Each of a mower's two blades swings freely on a pivot, and folds back when it hits a stone. Design the bearing piece between blade and bolt.

- Blade: wear steel of 450 HB, 3 mm thick, with a 20 mm hole. It pulls outward with 3,600 N at full speed.
- Above the blade is a hardened washer, 30 mm across, under the blade holder.
- An M10 countersunk bolt (ISO 10642, head 22.4 mm) comes from below and clamps this piece against the washer. The blade must stay free.
- The underside sweeps through grass, grit and stones, and may reach 8 mm below the blade.
- 600 a year, plus spares.

The bolt has to be tight and the blade loose, so the spigot is made longer than the blade is thick: 3.5 mm against 3 mm, which leaves 0.5 mm of play. At 19.8 mm across it has 0.2 mm in the blade's hole.

The blade's pull gives 3,600 / (19.8 x 3) = 61 MPa on the spigot. That is low, but it comes with grit and blows. I therefore turn the bush from 42CrMo4, harden it to about 45 HRC and grind the spigot afterwards.

A flange of 34 x 5 mm carries the blade from below. The bolt's head sinks flush into its 90 degree countersink, so stones can't catch its edge. Its face still wears along with the flange, so the bolt must be changed before the socket's rim is too worn to hold a key. The flange's lower edge is bevelled by 3 mm to ride over what it meets. A plain 10.5 mm bore passes the bolt.

CAD program (build123d, mm):

```python
"""Blade bush. Carries a blade on its flange, which shields the sunk bolt; its spigot is a little longer than the blade is thick"""

from build123d import *

BUSH_D = 19.8
BUSH_BORE = 10.5
BUSH_L = 3.5
BUSH_CHAMFER = 0.3
BUSH_FLANGE_D, BUSH_FLANGE_T, BUSH_RAMP, BUSH_SINK_D = 34, 5, 3, 22.4  # the countersink takes an ISO 10642 M10 head
ON_FLOOR = (Align.CENTER, Align.CENTER, Align.MIN)


def rod(d, z0, z1, at=(0, 0), mode=Mode.ADD):
    """Adds or cuts an upright round from z0 to z1."""
    with Locations((*at, z0)):
        Cylinder(d / 2, z1 - z0, align=ON_FLOOR, mode=mode)


with BuildPart() as bush:
    rod(BUSH_FLANGE_D, -BUSH_FLANGE_T, 0)
    rod(BUSH_D, 0, BUSH_L)
    chamfer(bush.edges().filter_by(GeomType.CIRCLE).sort_by(Axis.Z)[0], BUSH_RAMP)
    chamfer(bush.edges().filter_by(GeomType.CIRCLE).sort_by(Axis.Z)[-1], BUSH_CHAMFER)
    with Locations(Plane((0, 0, -BUSH_FLANGE_T), z_dir=(0, 0, -1))):
        CounterSinkHole(BUSH_BORE / 2, BUSH_SINK_D / 2, counter_sink_angle=90)

result = bush.part
```
